- Rear half of a toy robot's right forearm and closed fist, which carries a dart launcher.
- Datum: the elbow's centre. x is outward from the body, y back, z up.
- Front half: meets at y = 0, with 4.6 mm screw bosses at (13.5, -17) and (4, -38.5), as x, z, standing 1 mm past the seam. The tapping screws are 2.3 × 8 mm, with 4.4 mm heads.
- Upper arm: its axis leans 40° toward the body. A 13 mm journal runs from a collar 0.1 mm above the datum to a 16 mm flange 6.9 mm below the datum. An O-ring of 1.5 mm cord lies on it against the flange and should make the elbow stiff to turn.
- Launcher: a 6 mm peg, 7.5 mm long, enters at (24.7, -7.8), rising outward at 17.5°. An O-ring 5.5 × 1.5 mm, 3 mm deep, should grip it. It is pulled off by hand.
- Loading a dart pushes with 6 N.
- The fist ends about 51 mm below the elbow.
- Annual quantity: 100,000.

Both the elbow's flange and the peg's O-ring have to be enclosed, so the forearm closes round them in two halves. Moulded ABS suits the shape and the volume.

The journal runs in two half bearings of 13.15 mm: the top wall and a rib 1.4 mm thick below it. That rib leaves 1.1 mm to the flange. The 1.5 mm ring pushes the forearm up against the collar, which takes up 0.18 mm (0.1 mm under the collar and 0.08 mm of draft on the top wall), and stays squeezed by 0.2 to 0.3 mm. At some 0.3 N per mm of its 46 mm that is 14 N, and with friction of 0.3 at a radius of 7.25 mm about 30 N mm. A launcher of 30 g, 31 mm from the elbow's axis, asks for 9 N mm, so the ring's friction holds the elbow in any pose.

The peg's socket lies on the seam, with a groove of 8.3 mm. Round the 6 mm peg that leaves 1.15 mm for the 1.5 mm cord, so the launcher is gripped but still turns and pulls out. A thick block round the socket backs it.

The skin is 1.2 mm, and 1.8 mm under the raised outer plate. Thumb and fingers are hollow blocks with 1.6 mm walls. Both screw heads sink into wells on this rear side.

CAD program (FreeCAD, mm):

```python
"""Right forearm back. It is drawn as the left one, with x outward, and then mirrored: in the result, outward is -x."""

import math
import FreeCAD as App
import Part
from FreeCAD import Vector


class View:
    """Axes to draw in: u and v on the paper, w out of it, which is the way a mould opens."""

    def __init__(self, u, v, w, origin=Vector(0, 0, 0)):
        self.u, self.v, self.w, self.origin = u, v, w, origin

    def __call__(self, u, v, w):
        return self.origin + self.u * u + self.v * v + self.w * w


BACK = View(Vector(1, 0, 0), Vector(0, 0, 1), Vector(0, 1, 0))
CENTRE = (0, 0)


def sin(degrees):
    return math.sin(math.radians(degrees))


def cos(degrees):
    return math.cos(math.radians(degrees))


def tan(degrees):
    return math.tan(math.radians(degrees))


def polar(r, degrees, centre=CENTRE):
    return centre[0] + r * cos(degrees), centre[1] + r * sin(degrees)


def leaning(degrees, origin=Vector(0, 0, 0)):
    """A view along an axis in the XZ plane that leans from +z toward +x."""
    return View(Vector(cos(degrees), 0, -sin(degrees)), Vector(0, 1, 0), Vector(sin(degrees), 0, cos(degrees)), origin)


def rect(u0, u1, v0, v1):
    return [(u0, v0), (u1, v0), (u1, v1), (u0, v1)]


WALL, THIN, RIB = 1.6, 1.4, 1.2
DRAFT = 1.5
RIB_DRAFT = 0.6
RUN = 0.3  # play of a moulded journal, on its diameter; the elbow takes half of it
PAST = 0.6  # a form runs on this far beyond its parting
CLEAR = 2.5
WELL, SPIGOT, SEAT = 4.9, 1, 2.5  # a boss enters the foot of the well opposite; the head lies SEAT above the seam
ELBOW_LEAN = 40
ELBOW_D = 13
ELBOW_RIB = -5.1
FOREARM = [
    (-50.3, 16, 19.6, 4, 2.2),
    (-49, 14.8, 21.4, 7, 2.3),
    (-45, 12.6, 24.7, 11.3, 2.5),
    (-38, 9, 27.3, 14.3, 2.6),
    (-28, 3, 28, 15.5, 2.7),
    (-22, -2.5, 27.4, 15.7, 2.8),
    (-17, -7, 26.7, 15.7, 2.8),
    (-11, -8.4, 25.5, 15.5, 2.8),
    (-4, -9.2, 23.5, 15, 2.7),
    (5.6, -8, 19.9, 13.8, 2.6),
    (15, -5, 15.8, 12, 2.5),
]
THUMB, THUMB_Y = [(-7, -17.8), (-10.2, -22.3), (-7.4, -29.9), (-5, -31.2), (9, -26.5), (9, -19)], 13
FINGERS, FINGERS_Y, KNUCKLE = [(-9.3, -33.4), (-6.2, -44.8), (-3.5, -50.2), (1, -50.9), (5.8, -48.4), (16.5, -44.6), (16, -27), (6, -27.6)], 12, (-1, -45.3)
CUFF, FINGER_CREASE = ((28, -14.2), (11.6, -20.5)), ((-5, -42.4), (1.4, -39.9))
GUARD = [(-1, 4), (2, -3), (7.5, -14), (10, -19.6), (6.6, -25.6), (10.8, -34), (12.4, -44), (12.4, -55), (35, -55), (35, 20), (-1, 20)]  # the raised plate on the outside of arm and hand
FOREARM_SCREWS, THUMB_RIB = [(13.5, -17), (4, -38.5)], ((-6, -15.6), (4.9, -27.6))  # the rib carries the wall on across the thumb's root
MOUNT, MOUNT_LEAN = Vector(24.7, 0, -7.8), 17.5
MOUNT_D, MOUNT_DEEP, MOUNT_SOCKET = 6, 7.5, 5.4  # an attachment's peg
GRIP_GROOVE = 8.3
GRIP_AT = 3


def strip(a, b, width):
    """The outline of a bar from a to b."""
    du, dv = ((q - p) * width / 2 / math.dist(a, b) for p, q in zip(a, b))
    return [(a[0] + dv, a[1] - du), (b[0] + dv, b[1] - du), (b[0] - dv, b[1] + du), (a[0] - dv, a[1] + du)]


def grown(points, by, r=0):
    """An outline moved outward, as (u, v, corner radius)."""
    n, out = len(points), []
    turn = math.copysign(1, sum(p[0] * q[1] - p[1] * q[0] for p, q in zip(points, [*points[1:], points[0]])))
    for i, p in enumerate(points):
        before, after = points[i - 1], points[(i + 1) % n]
        a = Vector(p[0] - before[0], p[1] - before[1], 0).normalize()
        b = Vector(after[0] - p[0], after[1] - p[1], 0).normalize()
        step = Vector(a.y + b.y, -a.x - b.x, 0) * (turn * by / max(1 + a.dot(b), 0.4))
        mark = max(r + by * math.copysign(1, turn * a.cross(b).z), 0.2) if r else 0
        out.append((p[0] + step.x, p[1] + step.y, mark))
    return out


def loop(spots, marks):
    """A closed wire of lines and corner arcs."""
    n, edges, ends = len(spots), [], []
    for i, spot in enumerate(spots):
        a, b = spots[i - 1] - spot, spots[(i + 1) % n] - spot
        half = a.getAngle(b) / 2
        back = min(marks[i] / math.tan(half), 0.49 * a.Length, 0.49 * b.Length)
        a.normalize()
        b.normalize()
        middle = spot + (a + b).normalize() * (back * (1 - math.sin(half)) / math.cos(half))
        ends.append((spot + a * back, middle, spot + b * back))
    for i in range(n):
        edges.append(Part.Arc(*ends[i]).toShape())
        edges.append(Part.LineSegment(ends[i][2], ends[(i + 1) % n][0]).toShape())
    return Part.Wire(edges)


def ring(view, points, w, grow=0, r=0):
    """An outline at height w."""
    points = grown(points, grow, r)
    spots = [view(p[0], p[1], w) for p in points]
    if r:
        return loop(spots, [p[2] for p in points])
    return Part.makePolygon([*spots, spots[0]])


def mound(view, points, levels, r=0):
    """A solid through one outline at several (height, growth)."""
    return Part.makeLoft([ring(view, points, w, grow, r) for w, grow in levels], True, True)


def prism(view, points, w0, w1, draft=0.0):
    """An outline extruded from w0 to w1, growing by its draft on the way."""
    if not draft:
        return Part.Face(ring(view, points, w0)).extrude(view.w * (w1 - w0))
    return mound(view, points, [(w0, 0), (w1, abs(w1 - w0) * tan(draft))])


def rib(view, a, b, w0, w1=45, thick=RIB):
    return prism(view, strip(a, b, thick), w0, w1, RIB_DRAFT)


def turned(view, at, profile):
    """A profile of (radius, height) revolved about w."""
    spots = [view(*polar(r, 37, at), w) for r, w in profile]
    return Part.Face(Part.makePolygon([*spots, spots[0]])).revolve(view(*at, 0), view.w, 360)


def post(view, at, d, w0, w1, draft=0.0):
    """A pin of diameter d at w0, growing by its draft toward w1."""
    return turned(view, at, [(0, w0), (d / 2, w0), (d / 2 + abs(w1 - w0) * tan(draft), w1), (0, w1)])


def below(view, w=0, reach=150):
    """All that lies behind the parting."""
    return prism(view, rect(-reach, reach, -reach, reach), w - reach, w)


def evened(rows, count):
    """Rows at even steps, on curves that pass through the given ones and never overshoot them."""
    steps = [math.hypot(b[0] - a[0], max(abs(q - p) for p, q in zip(a[1:4], b[1:4]))) for a, b in zip(rows, rows[1:])]
    rates = [[(q - p) / h for p, q in zip(a, b)] for a, b, h in zip(rows, rows[1:], steps)]
    slopes = [rates[0], *([2 * p * q / (p + q) if p * q > 0 else 0 for p, q in zip(a, b)] for a, b in zip(rates, rates[1:])), rates[-1]]
    run, out = [0], []
    for h in steps:
        run.append(run[-1] + h)
    for i in range(count):
        s = i * run[-1] / (count - 1)
        k = min(sum(start <= s for start in run), len(steps)) - 1
        t, h = (s - run[k]) / steps[k], steps[k]
        out.append(tuple(
            (1 + 2 * t) * (1 - t) ** 2 * a + t * (1 - t) ** 2 * h * p + t * t * (3 - 2 * t) * b + t * t * (t - 1) * h * q
            for a, b, p, q in zip(rows[k], rows[k + 1], slopes[k], slopes[k + 1])
        ))
    return out


def inset(rows, wall):
    """The rows of the body that lies one wall inside (or, if negative, outside) the given one."""
    fine, out = evened(rows, 800), []
    v0, v1, inward = rows[0][0], rows[-1][0], min if wall > 0 else max
    for row in [*fine[:-10:10], fine[-1]]:
        v = v0 + wall + (row[0] - v0) * (1 - 2 * wall / (v1 - v0))
        near = [(r, math.copysign(math.sqrt(max(wall ** 2 - (r[0] - v) ** 2, 0)), wall)) for r in fine if abs(r[0] - v) <= abs(wall) + 1e-6]
        out.append((v, -inward(-r[1] - d for r, d in near), inward(r[2] - d for r, d in near), max(inward(r[3] - d for r, d in near), 0.3), row[4]))
    return out


def quarter(half, high, n, lean):
    """Control points (from the middle, up) of one side of a section. n: 2 is an ellipse, 4 nearly square."""
    k = (2 ** (-1 / n) - 0.5) / 0.375
    side = half - min(lean * (high + PAST) * k, 0.2 * half)
    return [(half, -PAST), (side, k * (high + PAST) - PAST), (k * side, high), (0, high)]


def bezier(poles):
    curve = Part.BezierCurve()
    curve.setPoles(poles)
    return curve.toShape()


def hull(view, rows, wall=0.0, count=26):
    """Half a sculpted body, through rows (v, u0, u1, height, n), with draft all round; with wall, the room inside it."""
    rows, sections = evened(inset(rows, wall) if wall else rows, count), []
    for i, (v, u0, u1, high, n) in enumerate(rows):
        a, b = rows[max(i - 1, 0)], rows[min(i + 1, count - 1)]
        steep = min(math.hypot(1, max(abs(b[1] - a[1]), abs(b[2] - a[2])) / (b[0] - a[0])), 3)
        tilt = tan(DRAFT) * (1 - 2 * (v - rows[0][0]) / (rows[-1][0] - rows[0][0]))
        side = quarter((u1 - u0) / 2, high, n, tan(DRAFT) * steep)
        left, right = ([view((u0 + u1) / 2 + way * u, v + tilt * w, w) for u, w in side] for way in (-1, 1))
        sections.append(Part.Wire([bezier(left), bezier(right[::-1]), Part.LineSegment(right[0], left[0]).toShape()]))
    return Part.makeLoft(sections, True, False, False, 8)


def wells(view, spots, seat=SEAT):
    """Sunk seats for the screws' heads."""
    return [post(view, p, WELL, seat, 45, RIB_DRAFT) for p in spots]


def well_walls(view, spots, foot=0):
    return [post(view, p, WELL + 2 * RIB, foot, 45, RIB_DRAFT) for p in spots]


def well_holes(view, spots):
    """The socket for the boss opposite, and the screw's hole."""
    profile = [
        (0, -1),
        (WELL / 2 + 0.3, -1),
        (WELL / 2 + 0.3, 0),
        (WELL / 2 - 0.05, 0.35),
        (WELL / 2 - 0.05, SPIGOT),
        (CLEAR / 2, SPIGOT),
        (CLEAR / 2, SEAT + 0.5),
        (0, SEAT + 0.5),
    ]
    return [turned(view, p, profile) for p in spots]


def make_left_forearm_back():
    view = BACK
    arm, mount = leaning(-ELBOW_LEAN), leaning(90 - MOUNT_LEAN, MOUNT)
    arm_side, mount_side = (View(a.u, a.w, view.w, a.origin) for a in (arm, mount))
    journal = (ELBOW_D + RUN / 2) / 2

    def top(depth):
        return prism(arm_side, rect(-40, 40, -depth, 40), -3, 30, DRAFT)

    def block(outline, high, wall):
        return mound(view, outline, [(-PAST, -wall), (high - 2.2 - 0.4 * wall, -0.3 - wall), (high - wall, -2.3 - 0.45 * wall)], r=2.6)

    form = hull(view, FOREARM, 0.6).fuse(hull(view, FOREARM).common(prism(view, GUARD, -PAST / 2, 20, -DRAFT)))
    form = form.cut(top(0))
    form = form.fuse([block(THUMB, THUMB_Y, 0), block(FINGERS, FINGERS_Y, 0)])
    form = form.cut(prism(view, strip(*CUFF, 0.8), 5, 20).cut(hull(view, FOREARM, 0.4)))
    form = form.cut(turned(view, KNUCKLE, [(1.7, FINGERS_Y - 0.4), (2.5, FINGERS_Y - 0.4), (2.6, FINGERS_Y + 1), (1.6, FINGERS_Y + 1)]))
    form = form.cut(prism(view, strip(*FINGER_CREASE, 0.6), FINGERS_Y - 0.3, FINGERS_Y + 0.3))
    form = form.cut(wells(view, FOREARM_SCREWS))

    hollow = hull(view, FOREARM, RIB + 0.6).cut(top(WALL))
    hollow = hollow.fuse([block(THUMB, THUMB_Y, WALL), block(FINGERS, FINGERS_Y, WALL), below(view)])
    hollow = hollow.cut([
        *well_walls(view, FOREARM_SCREWS),
        rib(arm_side, (-14, ELBOW_RIB), (10.5, ELBOW_RIB), 0, thick=THIN),
        rib(view, *THUMB_RIB, 0.2),
        prism(mount_side, rect(-5.4, 5.4, -MOUNT_SOCKET, 1), 0, 20, RIB_DRAFT),
    ])
    hollow = hollow.fuse([
        *well_holes(view, FOREARM_SCREWS),
        turned(arm, CENTRE, [(0, -7), (journal, -7), (journal, 1), (0, 3)]),
    ])
    r, groove = MOUNT_D / 2 + 0.1, GRIP_GROOVE / 2
    hollow = hollow.fuse(turned(mount, CENTRE, [
        (0, -MOUNT_DEEP),
        (r - 0.08, -MOUNT_DEEP),
        (r - 0.04, -GRIP_AT - 1.05),
        (groove, -GRIP_AT - 0.95),
        (groove, 0.95 - GRIP_AT),
        (r - 0.02, 1.05 - GRIP_AT),
        (r, -0.5),
        (r + 0.8, 0.8),
        (0, 2),
    ]))
    return form.cut(hollow)


def make_right_forearm_back():
    return make_left_forearm_back().mirror(Vector(0, 0, 0), Vector(1, 0, 0))


result = make_right_forearm_back()
Part.show(result)
```
